Your part presses on the patterned face of a wafer, as the upper sprung arm of hand tweezers. The datum is the heel's end, on the flat joint face; the first 17 mm lies against the lower arm, up to 10 mm wide, and is permanently joined to it.

Closed, the wafer's top face is 2.1 mm below the datum plane at 121.7 mm out and rises forward at 15°. Contact must end there. The lower arm's head lies 1.1 mm below the plane; its stop face runs down from 116.8 mm out to 117.2 mm out, 3.6 mm below. Keep clear of both until the wafer is held.

At rest the contact edge stands 3.6 mm higher. A finger 57 mm out closes it with at most 4 N, then pinches with up to 10 N. The wafer pushes back with up to 4 N. Expect 350 °C at the tip, solvent washing and a ban on magnetic metal. Yearly need: 6,000.

The contact edge has to reach below the joint plane while the arm behind it stays clear of the lower head. So the jaw steps 4 mm towards the wafer, starting 117.8 mm out. That leaves about 2.3 mm between the heads and 1.4 mm between this step and the stop face.

The lip reaches 3 mm forward of the step and is 12 mm wide, with a straight front edge. I tip it up 13.8° to the grip, a little less than the wafer's 15°, so it touches toe first and flattens as the pinch grows. At its root it is 0.30 mm thick; The finger's 10 N, levered about the joint's front edge, is at most 10 × 40 / 104.7 = 3.8 N at the toe; 4 N there gives 4 × 3.3 / 0.182 = 73 MPa.

Quarter-hard 316L, at 550 MPa proof stress or more, is springy, washable and non-magnetic. Blanking, grinding and cold bending preserve that hardness. The ground leaf is 0.6 mm thick at its root for a light closing force, and the bends set into it hold the jaw open.

The part in FreeCAD (millimetres):

```python
"""Upper arm, from the heel's end at x = 0 toward -x, outer face up.

The inner face of the grip lies on z = 0. The joint face starts at z = -0.12 and slopes down 2.2° toward the tip.
"""

import math

import FreeCAD as App
import Part
from FreeCAD import Vector

UPPER, LOWER = 1, -1  # the way that an arm's outer face looks
HEEL_AT, HEEL_W, HEEL_R = 4, 10.2, 4
WAIST_AT, WAIST_W, WAIST_R = 24, 7.2, 200
BELLY_AT, BELLY_W, BELLY_R = 60, 9.5, 250
NECK_AT, NECK_W, NECK_R = 107.5, 2, 11
HEAD_AT, JAW_W = 112, 12
GRIP_T = 1.6  # over the coined teeth
HEEL_T = 0.6
ROOT_AT = 19  # the leaves part
LEAF_AT, LEAF_T, LEAF_R = 27, 0.8, 100  # from here the leaf thickens faster
GRIP_FROM, GRIP_TO = 37, 90  # full thickness; ahead of it one ground taper runs out through head and jaw
SPLAY, SPREAD = 4.9, 2.2  # set of leaf and grip against the welded face, which holds the jaws open
SET_R = 40  # both bends of the set, tight enough to take the strip well past its yield
BLEND_R = 20
EDGE_W, EDGE_H = 0.9, 0.5  # facets along the outer edges of grip and shank
GROOVES, GROOVE_FROM, GROOVE_PITCH = 39, 38, 1
GROOVE_W, GROOVE_DEPTH = 0.6, 0.3
STEP_AT = {UPPER: 117.8, LOWER: 116.8}  # on the inner faces
STEP_H = {UPPER: 4, LOWER: 2.5}
JAW_L = {UPPER: 3, LOWER: 8}  # lip and paddle, from the front of their steps
STEP_T = 0.3  # the lip's inner face runs on under its step
STEP_ANGLE, PADDLE_UP = 80, 15
TOE_IN = 1.2  # the lip lands toe first, and lies flat on the wafer in a pinch of 5 N
TIP_UP = PADDLE_UP - TOE_IN
BROW_R, FOOT_R = 0.5, 0.4  # inside the two bends of a step
CORNER_R = 0.3
TIP_T = 0.08  # at the front edge of the lower arm's longer jaw; it sets the taper that both arms share
FLANK = [Vector(-HEEL_AT, HEEL_W / 2, 0), Vector(-WAIST_AT, WAIST_W / 2, 0), Vector(-BELLY_AT, BELLY_W / 2, 0),
         Vector(-NECK_AT, NECK_W / 2, 0), Vector(-HEAD_AT, JAW_W / 2, 0)]
FLANK_R = [WAIST_R, BELLY_R, NECK_R]
TAPER = (GRIP_T - TIP_T) / (STEP_AT[LOWER] + STEP_H[LOWER] + JAW_L[LOWER] - GRIP_TO)


def line(a, b):
    return Part.LineSegment(a, b).toShape()


def rounded_polyline(points, radii):
    """Edges of an open polyline with an arc at each inner corner."""
    edges = []
    start = points[0]
    for before, corner, after, radius in zip(points, points[1:], points[2:], radii):
        u = (before - corner).normalize()
        v = (after - corner).normalize()
        half = u.getAngle(v) / 2
        reach = radius / math.tan(half)
        middle = corner + (u + v).normalize() * (radius / math.sin(half) - radius)
        edges.append(line(start, corner + u * reach))
        edges.append(Part.Arc(corner + u * reach, middle, corner + v * reach).toShape())
        start = corner + v * reach
    edges.append(line(start, points[-1]))
    return edges


def inner_z(at):
    """The height of the upper arm's inner face at a place on heel or leaf."""
    return (max(ROOT_AT - at, 0) * math.tan(math.radians(SPREAD))
            - (GRIP_FROM - max(at, ROOT_AT)) * math.tan(math.radians(SPLAY - SPREAD)))


def outline(length):
    """An arm seen from above, from the round heel to a square cut across the head."""
    # the corner between heel arc and flank is rounded with HEEL_R
    heel_r = (HEEL_AT ** 2 + (HEEL_W / 2) ** 2) / (2 * HEEL_AT)
    centre = Vector(-heel_r, 0, 0)
    along = (FLANK[0] - FLANK[1]).normalize()
    across = Vector(-along.y, along.x, 0)
    gap = (FLANK[0] - centre).dot(across) - HEEL_R
    corner = centre + across * gap + along * math.sqrt((heel_r - HEEL_R) ** 2 - gap ** 2)
    out = (corner - centre).normalize()
    heel_end = corner + out * HEEL_R
    flank_end = corner + across * HEEL_R

    front = Vector(-length, JAW_W / 2, 0)
    half = [Part.Arc(heel_end, corner + (out + across).normalize() * HEEL_R, flank_end).toShape()]
    half += rounded_polyline([flank_end] + FLANK[1:], FLANK_R)
    half.append(line(FLANK[-1], front))
    other = [e.mirror(Vector(0, 0, 0), Vector(0, 1, 0)) for e in reversed(half)]
    across_head = line(front, Vector(-length, -JAW_W / 2, 0))
    heel = Part.Arc(Vector(heel_end.x, -heel_end.y, 0), Vector(0, 0, 0), heel_end).toShape()
    return Part.Face(Part.Wire(half + [across_head] + other + [heel]))


def jaw_line():
    """Corners of the inner face along the taper: shank, brow and foot of the step, tip."""
    shank, brow = Vector(-GRIP_TO, 0, 0), Vector(-STEP_AT[UPPER], 0, 0)
    foot = brow - Vector(STEP_H[UPPER] / math.tan(math.radians(STEP_ANGLE)), 0, STEP_H[UPPER])
    up = math.radians(TIP_UP)
    return [shank, brow, foot, foot + Vector(-math.cos(up), 0, math.sin(up)) * (JAW_L[UPPER] + STEP_T)]


def profile():
    """An arm seen from the side: bent outward at the root, back at the knee behind the grip, and stepped at the jaw."""
    def back(at, thickness=0):
        return Vector(-at, 0, inner_z(at) + thickness)

    jaw = jaw_line()
    legs = [b - a for a, b in zip(jaw, jaw[1:])]
    outward = [Vector(leg.z, 0, -leg.x).normalize() for leg in (legs[0], *legs, legs[-1])]
    thick = [GRIP_T - TAPER * sum(leg.Length for leg in legs[:i]) for i in range(len(jaw))]
    inner = [back(0), back(ROOT_AT), back(GRIP_FROM), *jaw[1:]]
    outer = [back(0, HEEL_T), back(ROOT_AT, HEEL_T), back(LEAF_AT, LEAF_T), back(GRIP_FROM, GRIP_T),
             *(p + (m + n) * (t / (1 + m.dot(n))) for p, t, m, n in zip(jaw, thick, outward, outward[1:]))]
    inner_r = [SET_R, SET_R, BROW_R, FOOT_R + thick[2]]
    outer_r = [SET_R, LEAF_R, BLEND_R, BLEND_R, BROW_R + thick[1], FOOT_R]
    edges = rounded_polyline(inner, inner_r)
    edges.append(line(inner[-1], outer[-1]))
    edges += rounded_polyline(outer[::-1], outer_r[::-1])
    edges.append(line(outer[0], inner[0]))
    return Part.Face(Part.Wire(edges))


# plan of the arm, cut off ahead of the lip and deep enough for the step
depth = STEP_H[UPPER] + GRIP_T
plan = outline(STEP_AT[UPPER] + STEP_H[UPPER] + JAW_L[UPPER])
blank = plan.translated(Vector(0, 0, -depth)).extrude(Vector(0, 0, depth + GRIP_T))

# makeChamfer lays its first length on the first face of an edge, so the outer face leads
faces = sorted(blank.Faces, key=lambda f: f.CenterOfMass.z, reverse=True)
blank = Part.Solid(Part.Shell(faces))
blank = blank.makeChamfer(EDGE_W, EDGE_H, blank.Faces[0].Edges)

side_view = profile().translated(Vector(0, -JAW_W, 0)).extrude(Vector(0, 2 * JAW_W, 0))
arm = blank.common(side_view)

grooves = []
for i in range(GROOVES):
    x = -GROOVE_FROM - i * GROOVE_PITCH
    diamond = Part.makePolygon([
        Vector(x, -JAW_W, GRIP_T - GROOVE_DEPTH),
        Vector(x + GROOVE_W / 2, -JAW_W, GRIP_T),
        Vector(x, -JAW_W, GRIP_T + GROOVE_DEPTH),
        Vector(x - GROOVE_W / 2, -JAW_W, GRIP_T),
        Vector(x, -JAW_W, GRIP_T - GROOVE_DEPTH),
    ])
    grooves.append(Part.Face(diamond).extrude(Vector(0, 2 * JAW_W, 0)))
arm = arm.cut(grooves).removeSplitter()

# corners of the lip
tip = jaw_line()[-1]
corners = [e for e in arm.Edges
           if e.CenterOfMass.x < tip.x + CORNER_R and abs(e.CenterOfMass.y) > JAW_W / 4]
result = arm.makeFillet(CORNER_R, corners)

Part.show(result)
```
